A surgical arm's sterile tool must come off and return to exactly the same place. Design the arm's half of that coupling, 50 a year. Distances run from the wrist axis. The wrist's end face is at 94 mm, with a 24 mm pilot 3.5 mm deep and three M6 on a 38 mm circle. The tool's face comes to rest at 140 mm. It has three radial V-grooves at 120° for 10 mm balls on a 50 mm circle, and a slot for a 5 mm pin, 25 mm off centre, that lets it seat one way only. Seen from the tool, the grooves lie midway between the wrist's M6 holes, and the slot 30° clockwise from a groove. The tool's own ring nut has an M68 × 2 thread that reaches back to 130 mm. The surgeon pushes with 60 N at 240 mm. The wrist's skin here is about 86 mm across.

Three balls in three grooves fix the tool in all directions without clearance. The push tilts it with 60 × 0.103 = 6.2 N·m about a line through two balls, 12.5 mm off centre, so the nut has to hold it down with at least 6.2 / 0.0125 = 496 N.

The mount is turned from 7075, light but strong enough for the thread. Nickel plating gives the nut a hard surface to run on. The body is 78 mm across, with its shoulder at 124 mm; the M68 × 2 thread runs from 128 to 139 mm.

Balls are bonded into 10.05 mm holes, 7 mm deep, so that they neither shift nor drop out, and stand 3 mm proud. The pin stands 14 mm proud: turned wrongly, the tool stays too far off for the nut to catch. The M6 heads are sunk 16 mm into the face.

Two 22 mm holes from the back take out about 55 g. A slot 40 × 10 mm is cut into the side.

CAD program (FreeCAD, mm):

```python
"""Tool mount."""

import math
import FreeCAD as App
import Part
from FreeCAD import Vector

WRIST_END = 94
CLEAR = {2.5: 2.9, 3: 3.4, 4: 4.5, 5: 5.5, 6: 6.6}  # ISO 273
COUNTERBORE = {2.5: 5, 3: 6, 4: 7.5, 5: 9.5, 6: 11}
LEAD_IN = 0.5
SLIP = 0.05


class MOUNT:
    d = 78
    shoulder = 124
    thread = 68
    pitch = 2
    relief = 64.8
    face = 139
    pilot = 24
    bolt_r = 19
    ball_r = 25
    ball_seat = 7
    slot = (106, 116)
    slot_long = 40
    slot_floor = 25
    slot_angle = 146
    bore = 18
    hollow = 22


BALL_D = 10


class KEY_PIN:  # unless it finds its hole, the nut can't reach its thread
    d = 5
    long = 24
    proud = 14
    r = 25


def polar(r, angle):
    return r * math.cos(math.radians(angle)), r * math.sin(math.radians(angle))


def ring_of(r, count, first=0):
    return [polar(r, first + k * 360 / count) for k in range(count)]


def turned(profile):
    """Revolves corners (radius, z) about Z; a third number chamfers that corner."""
    points = []
    for before, corner, after in zip([profile[-1], *profile], profile, [*profile[1:], profile[0]]):
        here = Vector(corner[0], 0, corner[1])
        if len(corner) > 2:
            for other in (before, after):
                way = Vector(other[0], 0, other[1]) - here
                way.normalize()
                points.append(here + way * corner[2])
        else:
            points.append(here)
    face = Part.Face(Part.makePolygon(points + [points[0]]))
    return face.revolve(Vector(0, 0, 0), Vector(0, 0, 1), 360)


UP = Vector(0, 0, 1)
DOWN = Vector(0, 0, -1)


def at(points, z):
    return [Vector(x, y, z) for x, y in points]


def holes(shape, spots, way, *steps):
    for spot in spots:
        for d, depth in steps:
            shape = shape.cut(Part.makeCylinder(d / 2, depth, spot, way * -1))
    return shape


def counterbored(shape, spots, way, m, depth, sink):
    return holes(shape, spots, way, (CLEAR[m], depth), (COUNTERBORE[m], sink))


def tool_mount_profile():
    m, pilot = MOUNT, (MOUNT.pilot - SLIP) / 2
    return [(m.bore / 2, WRIST_END - 3, LEAD_IN), (pilot, WRIST_END - 3, LEAD_IN), (pilot, WRIST_END), (m.d / 2, WRIST_END, LEAD_IN), (m.d / 2, m.shoulder, 1.5), (m.relief / 2, m.shoulder),
            (m.relief / 2, m.shoulder + 2 * m.pitch), (m.thread / 2, m.shoulder + 2 * m.pitch), (m.thread / 2, m.face, 1.3), (m.bore / 2, m.face, LEAD_IN)]


m = MOUNT
part = turned(tool_mount_profile())

slot = Part.makeBox(m.d - m.slot_floor, m.slot_long, m.slot[1] - m.slot[0], Vector(m.slot_floor, -m.slot_long / 2, m.slot[0]))
slot = slot.makeFillet(3.5, [e for e in slot.Edges if abs(e.Vertexes[0].X - e.Vertexes[1].X) > 1])
part = part.cut(slot)

part = counterbored(part, at(ring_of(m.bolt_r, 3, 90 - m.slot_angle), m.face), UP, 6, m.face - WRIST_END, 16)
part = holes(part, at(ring_of(m.ball_r, 3, 30 - m.slot_angle), m.face), UP, (BALL_D + SLIP, m.ball_seat))
part = holes(part, at([polar(KEY_PIN.r, -m.slot_angle)], m.face), UP, (KEY_PIN.d, KEY_PIN.long - KEY_PIN.proud))
part = holes(part, at(ring_of(25, 3, 150 - m.slot_angle)[1:], WRIST_END), DOWN, (m.hollow, m.shoulder - WRIST_END - 4))  # lighten it

result = part.removeSplitter()
Part.show(result)
```
